The foremost road wheels of a tracked robot are sprung. Each needs a trailing arm between its pivot and its twin wheel. Coordinates are in mm from the pivot, rearward and up.

- Pivot: a 16 mm pin between plates 44 apart, in flanged bushes 18 outside with 1 mm flanges.
- Axle at (85, −70), in two 47 × 14 bearings whose inner faces are 28 apart. The wheel's two discs leave 60 between them.
- A spring damper hangs from a pin at (18, 112). It is 140 long at rest and shortens by 28. Its lower end is a fork with a 10.6 gap and an 8 mm pin.
- The wheel must rise at least 40.
- Worst loads: 2.0 kN upward with the damper bottomed, or 1.3 kN sideways at the ground, 90 below the axle.
- Mud, water and grit.
- Yearly need: 200.

The damper's lower pin must lie 140 mm from its anchor. I put it at (66, −20), close above the arm's web. Full damper travel then lifts the wheel about 45 mm. Bottomed, the wheel's lever is 107 mm and the damper's 66, so 2.0 kN becomes 3.2 kN at the pin. On a lug 10 mm thick that is 40 MPa of bearing pressure.

Sideways load sets the web: 22 mm thick and about 27 wide beside the pivot boss. There 1.3 kN bends it with roughly 90 MPa, plus some twist.

Boss, web, lug and wheel hub point in different directions and differ in width, which suits an investment casting in steel; milling from solid would waste most of the block. Only the bores, bearing seats and boss faces are machined. The pivot boss is 41.6 wide, leaving 0.2 mm a side with the bushes' flanges. The hub is 56 wide, with a 14 mm deep bearing seat at each end and a 42 mm bore between.

The model, in build123d:

```python
"""Front arm."""

from math import acos, atan2, cos, degrees, dist, radians, sin
from build123d import *

HUB_D = 56
HUB_W = 56
ARM_REACH, ARM_T, ARM_BOSS_D, ARM_BOSS_W, ARM_LUG_D, ARM_LUG_T = (85, -70), 22, 28, 41.6, 18, 10
CRANK, FRONT_CRANK = ((30, 52), 157), ((66, -20), 110)  # lug from the pivot, and the damper's angle: on the other road wheels' arms, then on this one
DOWN = (Align.CENTER, Align.CENTER, Align.MAX)


def polar(r, angle, about=(0, 0)):
    return about[0] + r * cos(radians(angle)), about[1] + r * sin(radians(angle))


def level(z):
    return Plane.XY.offset(z)


def holes(plane, points, d, depth):
    with Locations(*[plane.location * Pos(*p) for p in points]):
        Cylinder(d / 2, depth, align=DOWN, mode=Mode.SUBTRACT)


def wrap(circles):
    """A taut band round circles (centre, radius), anticlockwise: each with the angles at which the band meets and leaves it."""
    leave = [degrees(atan2(b[1] - a[1], b[0] - a[0]) - acos((r - s) / dist(a, b))) for (a, r), (b, s) in zip(circles, circles[1:] + circles[:1])]
    return [(c, r, on, on + (off - on) % 360) for (c, r), on, off in zip(circles, leave[-1:] + leave, leave)]


def band(circles, grow=0, plane=Plane.XY):
    arcs = [[polar(r + grow, a, c) for a in (on, (on + off) / 2, off)] for c, r, on, off in wrap(circles)]
    with BuildSketch(plane, mode=Mode.PRIVATE) as shape:
        with BuildLine():
            for arc, following in zip(arcs, arcs[1:] + arcs[:1]):
                ThreePointArc(*arc)
                Line(arc[-1], following[0])
        make_face()
    return shape.sketch


CENTRE = [(0, 0)]
MAIN_WEB = [((0, 0), ARM_BOSS_D / 2 - 1), (ARM_REACH, 18)]
GUSSET = ((ARM_REACH[0] / 4, ARM_REACH[1] / 4), 12)  # only for the other road wheels' arms, whose lug stands on a crank; this arm goes without


def arm_casting(lug, stock=0):
    with BuildPart() as arm:
        extrude(band(MAIN_WEB), ARM_T / 2, both=True)
        extrude(band([MAIN_WEB[0], GUSSET, (lug, ARM_LUG_D / 2)] if lug == CRANK[0] else [((ARM_REACH[0] / 2, ARM_REACH[1] / 2), 12), (ARM_REACH, 12), (lug, ARM_LUG_D / 2)]), ARM_LUG_T / 2, both=True)
        Cylinder(ARM_BOSS_D / 2, ARM_BOSS_W + 2 * stock)
        with Locations(ARM_REACH):
            Cylinder(HUB_D / 2, HUB_W + 2 * stock)
            Hole(21)
        Hole(7)
        fillet([e for e in arm.edges().filter_by(GeomType.CIRCLE) if abs(abs(e.center().Z) - ARM_T / 2) < 0.1 and round(2 * e.radius) in (ARM_BOSS_D, HUB_D)], 0.9)
    return arm.part


lug = FRONT_CRANK[0]

with BuildPart() as arm:
    add(arm_casting(lug))
    holes(level(HUB_W), CENTRE, 18, 2 * HUB_W)
    holes(level(HUB_W), [lug], 8, 2 * HUB_W)
    for z in (HUB_W / 2, 14 - HUB_W / 2):
        holes(level(z), [ARM_REACH], 47, 14)  # seats for 6204 bearings

result = arm.part
```
